- What it does: lets a child's finger work a small slide switch inside a toy robot through a window in the body.
- Datum: the tip of the switch's lever at mid-travel; "out" is toward the finger; mm.
- Lever: 2 wide, 1.5 high. It slides 2 in all, sideways.
- Circuit board edge: 3.25 in from the lever's tip, and 2.2 to 3.4 below the lever's middle.
- Body wall: inner face 0.8 out and outer face 3 out at the lever's height. It curves, and comes about 1.5 closer 3.4 higher up, and lies about 1.2 farther out 3.4 lower down.
- Window: 8 wide, 5 high, centred on the lever.
- The cap must not come out through the window, even when pulled with 70 N, and should keep fluff out at both ends of travel.
- One per toy, 300,000 a year.

A bare lever ends short of the wall, so the cap carries it out to the finger. It is a small ABS moulding with a 5 x 4 knob that stands about 1.6 mm proud of the wall. In the 8 mm window the knob keeps 0.5 mm at each end of its travel.

A press fit alone wouldn't resist a 70 N pull. A flange of 12 x 6.8, 1.2 thick, therefore stays behind the wall. At either end of travel it still overlaps the window by 1 mm at the side, and by 0.9 above and below, which also hides the opening.

The flange also has to keep fluff out, and the wall curves. The front of a flat flange at the cap's inner end would lie 1 mm behind the wall at the top edge, 2.5 at the lever's height and 3.6 at the bottom edge, and fluff could drift round it. The flange is therefore arched to follow the wall 0.5 behind it: its front lies 1.6 out from the cap's inner end at the top edge, 3.1 in the middle and 4.3 at the bottom edge, and the knob's 5 x 4 block runs back from it round the lever. When a finger presses the knob in, a flat flange would stop on the circuit board's edge, but the arched one misses it. So two ribs, each 1 thick, run under the block from the cap's inner end to the flange, and reach down to the flange's bottom edge. They stop on the board's edge after 0.4 mm, so that the gap behind the wall never grows past 0.9.

The socket is 0.04 mm tighter than the lever each way, so the cap pushes on without glue. The lever enters it by less than 3 mm, but the socket runs 5.8 deep: that leaves walls of about 1.2 to 1.6 all round, and the knob doesn't sink in as it cools.

The part in CadQuery (millimetres):

```python
"""Switch cap. z points out to the finger and y down; z = 0 is the cap's inner end, 2.85 in from the lever's tip."""

import cadquery as cq

DRAFT = 0.6
LEVER, KNOB = (2, 1.5), (5, 4)
WALL_R, WALL_AXIS = 42, (15.4, -35.4)  # the body wall's inner face, and the y and z of its axis, which runs along x
FLANGE_GAP, FLANGE_T = 0.5, 1.2


def lever_socket():
    a, b = LEVER
    return cq.Workplane("XY").rect(a - 0.04, b - 0.04).extrude(5.8)  # pressed on the lever


def drum(r):
    """A cylinder on the wall's axis."""
    return cq.Workplane("YZ", origin=(-10, *WALL_AXIS)).circle(r).extrude(20)


w, h = KNOB
front = WALL_R - FLANGE_GAP  # the arched flange's radii
back = front - FLANGE_T

flange = (
    cq.Workplane("XY")
    .box(2 * w + 2, h + 2.8, 5, centered=(True, True, False))
    .edges("|Z")
    .fillet(1)
    .cut(drum(back))
)

# behind the flange, the block narrows inward
inner = (
    cq.Workplane("YX", origin=(0, 0, 6))
    .placeSketch(cq.Sketch().rect(h, w).vertices().fillet(1))
    .extrude(6, taper=DRAFT)
)

# ribs that stop on the circuit board's edge
rib_y0, rib_y1 = 1, h / 2 + 1.4
ribs = (
    cq.Workplane("YX", origin=(0, 0, 6))
    .pushPoints([((rib_y0 + rib_y1) / 2, x) for x in (-1.55, 1.55)])
    .rect(rib_y1 - rib_y0, 1.1)
    .extrude(6, taper=DRAFT)
)

# the knob starts inside the flange
knob = (
    cq.Workplane("XY", origin=(0, 0, 1.2))
    .placeSketch(cq.Sketch().rect(w, h).vertices().fillet(1))
    .extrude(6.2, taper=DRAFT)
    .cut(drum(back + FLANGE_T / 2))
)

cap = (
    flange.union(inner)
    .union(ribs)
    .intersect(drum(front))
    .union(knob)
    .faces(">Z")
    .edges()
    .fillet(0.5)
    .cut(lever_socket())
)

result = cap
```
